Two cables, 11 and 7 mm thick, run the length of a 13 m crane bridge to its motor. They need a support every 1550 mm on the side of the bridge rail, so that they neither hang into the carriage's path nor chafe.

What the support must do:

- Hold a bought square rubber grommet by squeezing it: body 34.8 x 34.8 mm when free and 20 mm deep, bore 30 mm, with a 38 mm square collar on one face.
- Keep the grommet's axis parallel to the rail and 50 mm above the rail's underside. The rail's side is flat and vertical there.
- Carry the cables' weight, less than 10 N, through every start and stop.
- Have no edge that can cut the grommet as it is pressed in.
- Serve a dusty hall. 54 are needed a year.

A slice of square hollow section already has the shape: 40 x 40 with a 3 mm wall is 34 mm square inside, which squeezes the grommet's body by 0.8 mm and so holds it. Bending a bracket from strip would take more work for the same opening.

The slice is 20 mm long, as deep as the grommet's body. The 38 mm collar then rests on the 40 mm end face without standing out past it.

One flat side lies against the rail and is welded there, so no holes weaken the rail. At a few newtons strength is no question; the 3 mm wall is there because it gives the opening and welds easily. After sawing, the rings are tumbled to take off the burrs that could cut the grommet. They are painted with the bridge.

CAD program (CadQuery, mm):

```python
"""Cable ring. z runs along the rail and y points up; the origin is on the grommet's axis, 50 above the rail's underside."""

import cadquery as cq

ARM_TUBE = (40, 40, 3)
RING_L = 20


def hollow(width, height, wall, length):
    """A cold-formed hollow section about its middle."""
    outer = cq.Workplane("XY").rect(width, height).extrude(length).edges("|Z").fillet(2 * wall)
    bore = (
        cq.Workplane("XY")
        .rect(width - 2 * wall, height - 2 * wall)
        .extrude(length)
        .edges("|Z")
        .fillet(wall)
    )
    return outer.cut(bore)


result = hollow(*ARM_TUBE, RING_L)
```
